Please design the end piece that turns a plain sampling tube into an exchangeable probe. The tube is 316 stainless, 2.3 outside and 1.1 inside, and ends flush with the piece's top, z = 0. The two must become one tight, inseparable part.

It drops from above into a plastic holder. The holder has a 5.5 mm recess with its floor at z = -2, then a 3.6 mm bore down to z = -21.5. A flat ferrule, 4.6 across, presses on the top and must seal there at 3 bar, against the tube's end and the piece around it.

A sprung electrical contact presses from the side with up to 3 N at z = -11.5. In use the probe pushes up with 44 N. Samples are in water, ethanol or methanol. Users draw the probe out by hand. Quantity for new machines: 400 a year.

The tube is 316, and the joint is wetted, so the head is 316 as well and is welded to it. It is round throughout, so it is turned from bar.

The head proper is 5.2 across and 2 thick. It drops into the 5.5 recess with play and carries the whole ferrule. A sleeve, 3.5 across and 14 long, hangs below. It fits the 3.6 bore with 0.1 of play, which keeps the long probe upright, and gives the contact a sturdier surface than the thin tube. A small chamfer at its end helps it into the bore.

The bore is 2.35, 0.05 over the tube, close enough for a laser weld round the top. The weld would spoil the seal, so the top is turned 0.3 too long, then ground flat together with weld and tube. The 44 N goes straight from the head into the ferrule.

CAD program (build123d, mm):

```python
"""Probe head."""

from build123d import *

PROBE_D = 2.3
HEAD_D = 5.2
HEAD_T = 2
SLEEVE_D = 3.5
SLEEVE_L = 14
HEAD_BORE = PROBE_D + 0.05


def turned(profile):
    with BuildSketch(Plane.XZ) as section:
        Polygon(*profile, align=None)
    revolve(section.sketch, Axis.Z)


HEAD_PROFILE = [(0, -HEAD_T - SLEEVE_L), (SLEEVE_D / 2 - 0.3, -HEAD_T - SLEEVE_L), (SLEEVE_D / 2, 0.3 - HEAD_T - SLEEVE_L), (SLEEVE_D / 2, -HEAD_T), (HEAD_D / 2, -HEAD_T), (HEAD_D / 2, 0), (0, 0)]

with BuildPart() as head:
    turned(HEAD_PROFILE)
    Hole(HEAD_BORE / 2)

result = head.part
```
